A small drone stands on four hollow legs, and each needs a soft end that grips smooth ground and spares tables. The leg is 6.2 x 6.4 mm at its end, where a 0.5 mm bevel leaves a flat face of 5.2 x 5.4 mm, 1.6 mm above the ground, with a 2.6 mm hole in the middle of a 1.1 mm wall; inside, 4.0 mm is free across the narrower way. The foot goes in from outside by hand and must stay in when dragged over grass. A hard landing puts 7.5 N on it, at 0 to 40 °C. That makes 400,000 a year.

Grip and a push fit both call for a soft material, so the foot is moulded in TPE and needs no screw or glue. It is a round button, 5.3 mm across and 1.6 mm high, which stays inside the leg's outline. Its lower edge is bevelled by 0.6 mm, leaving a 4 mm flat on the ground: 7.5 N over 12.6 mm² is 0.6 MPa.

A 2.6 mm stem fills the hole through the 1.1 mm wall. Behind the wall a 3.3 mm barb stands out 0.35 mm all round and holds the foot in. The barb then tapers to 2 mm, so its tip finds the hole and squeezes through. Being soft, it also strips out of the mould without a slide.

The part in build123d (millimetres):

```python
"""Foot."""

from build123d import *

THIN = 1.1  # the wall at the leg's end
LEG_END = 1.6
FOOT_D = 5.2
FOOT_STEM = 2.6
FOOT_BARB = 3.3

with BuildPart() as foot:
    with BuildSketch(Plane.XZ):
        top = LEG_END + THIN
        Polygon((0, 0), (FOOT_D / 2 - 0.6, 0), (FOOT_D / 2, 0.6), (FOOT_D / 2 + 0.05, LEG_END), (FOOT_STEM / 2, LEG_END), (FOOT_STEM / 2, top),
                (FOOT_BARB / 2, top + 0.1), (FOOT_BARB / 2, top + 0.4), (FOOT_STEM / 2 - 0.3, top + 1.6), (0, top + 1.6), align=None)
    revolve(axis=Axis.Z)

result = foot.part
```
